At the heart of a hub-motor wheel is a ring that holds 20 magnets inside and a bonded rubber tyre, up to 120 mm across, outside. From its middle, the magnets run from −13 to 13 and have outer faces of radius 36; each pole brings a mean 0.7 T over 10.6 mm, which must return to its neighbours. A plastic spacer ring 1.2 thick lies at each end of them, and the set needs a stop on the far side, outside a 67 mm stator. Covers close both ends at ±17.5, with spigots 71.92 across and 2.5 long, and six M3 screws each on a 78 mm circle, reaching 5 mm in. The wheel bears 245 N and 6 N m, in damp rooms. Please plan for 12,000 a year.

Flux decides the material: the ring must be magnetic, so it is mild steel, turned from thick tube and zinc plated against damp.

The bore is 72, for the magnets and both spigots, and the width is 35. The outside is 84, with a waist 16 wide cut down to 78, which keys the rubber against sliding sideways. There the wall is 3 mm, and half a pole's flux gives 0.7 × 10.6 / 2 / 3 = 1.2 T, well within mild steel.

Beside the waist the wall is 6 mm. An M3 thread in its middle has 1.5 mm of steel on either side. The holes are tapped 6 deep for 5 mm of screw, and the drill's point ends about 1 mm short of the waist, so they stay blind and sealed.

A step of 70.6 bore, 0.6 wide, begins at −14.2. The far spacer lies against it, and it is well clear of the stator.

CAD program (build123d, mm):

```python
"""Rim."""

import math
from build123d import *

RIM_W = 35
RIM_D = 84
RIM_BORE = 72
RIM_WAIST_D = 78
RIM_WAIST_W = 16
RIM_STOP_BORE = 70.6  # the step that the far spacer ring (the comb) and the magnets are pushed against
RIM_STOP_W = 0.6
LEAD_IN = 0.5
SCREWS = 6
SCREW_CIRCLE = 78
SCREW_D = 3
SCREW_PITCH = 0.5
RIM_TAP_DEPTH = 6
RIM_DRILL_DEPTH = 7.6
LAMINATION_T = 0.5
LAMINATIONS = 52  # the stator's steel sheets; their stack is as long as the magnets
STACK_Z = LAMINATIONS * LAMINATION_T / 2
COMB_T = 1.2
RIM_STOP_Z = -STACK_Z - COMB_T
HANGING = (Align.CENTER, Align.CENTER, Align.MAX)


def lean(height, degrees):
    return height * math.tan(math.radians(degrees))


def drilled(d, depth):
    """A blind hole down from z = 0, with the drill's point."""
    with BuildPart() as hole:
        with BuildSketch(Plane.XZ):
            Polygon((0, 0), (0, -depth - lean(d / 2, 31)), (d / 2, -depth), (d / 2, 0), align=None)
        revolve(axis=Axis.Z)
    return hole.part


def tapped(d, pitch, tap_depth, drill_depth):
    with BuildPart() as hole:
        add(drilled(d - pitch, drill_depth))
        Cylinder(d / 2, tap_depth, align=HANGING)
    return hole.part


with BuildPart() as rim:
    Cylinder(RIM_D / 2, RIM_W)
    Cylinder(RIM_BORE / 2, RIM_W, mode=Mode.SUBTRACT)
    chamfer(rim.edges().filter_by(GeomType.CIRCLE).group_by(SortBy.RADIUS)[0], LEAD_IN)
    with BuildSketch(Plane.XY.offset(RIM_STOP_Z)):
        Circle(RIM_BORE / 2)
        Circle(RIM_STOP_BORE / 2, mode=Mode.SUBTRACT)
    extrude(amount=-RIM_STOP_W)
    with BuildSketch():  # the waist keys the tyre
        Circle(RIM_D / 2)
        Circle(RIM_WAIST_D / 2, mode=Mode.SUBTRACT)
    extrude(amount=RIM_WAIST_W / 2, both=True, mode=Mode.SUBTRACT)
    hole = tapped(SCREW_D, SCREW_PITCH, RIM_TAP_DEPTH, RIM_DRILL_DEPTH)
    with Locations(Pos(0, 0, RIM_W / 2), Rot(180, 0, 0) * Pos(0, 0, RIM_W / 2)):
        with PolarLocations(SCREW_CIRCLE / 2, SCREWS):
            add(hole, mode=Mode.SUBTRACT)

result = rim.part
```
